- Front edge of a welded table frame, 4,100 mm wide outside.
- Datum: the operator's end. At both ends it meets a side rail of 50 x 50 mm tube, cut at 45 degrees.
- Seven joists, 50 x 50 mm, butt against its back; the first two are at 90 and 1,100 mm.
- Two 50 mm square hangers are welded under it at 1,005 and 3,095 mm. They hold the bearings of lifting arms.
- Lowered, the arms lie 51 mm above the hangers' upper ends. Deck boards rest on the frame's top.
- Worst load: the first hanger pushes up with 6 kN if the arms jam as they start to lift.
- Splinters and oil collect in any open end.
- 20 a year.

With 51 mm between hangers and arms, a 50 mm high rail fits and leaves 1 mm of air under the arms. Square 50 x 50 x 4 tube matches joists and side rails, so all the tops come level for the deck.

Both ends are sawn at 45 degrees. The front face is 4,100 mm long and the back 4,000, and the mitres close the corners so that no open end is left.

The first hanger sits 95 mm from a joist, and that keeps bending low: 6 kN x 95 x 915 / 1,010 = 516 N m. The section modulus is 9.5 cm³, so the stress is about 54 MPa, well inside S235.

Side rails, joists and hangers are welded to it, so it needs two saw cuts and no holes. It is painted with the frame.

The part in CadQuery (millimetres):

```python
"""Front top rail."""

import cadquery as cq

TUBE = 50
WALL = 4
WIDTH = 4100
SIDES_X = (-TUBE / 2, TUBE / 2 - WIDTH)


def bar(size, r):
    """Extrudes a square bar with rounded corners along the table's width."""
    return (
        cq.Workplane("YZ", origin=(-WIDTH, 0, 0))
        .rect(size, size)
        .extrude(WIDTH)
        .edges("|X")
        .fillet(r)
    )


def mitred_ends():
    """Mitres a rail that spans the table's width; its long side looks toward -y."""
    return (
        cq.Workplane("XY")
        .polyline([
            (SIDES_X[1] - TUBE, -TUBE),
            (SIDES_X[0] + TUBE, -TUBE),
            (SIDES_X[0] - TUBE, TUBE),
            (SIDES_X[1] + TUBE, TUBE),
        ])
        .close()
        .extrude(TUBE, both=True)
    )


rail = bar(TUBE, 2 * WALL).cut(bar(TUBE - 2 * WALL, WALL))

result = rail.intersect(mitred_ends())
```
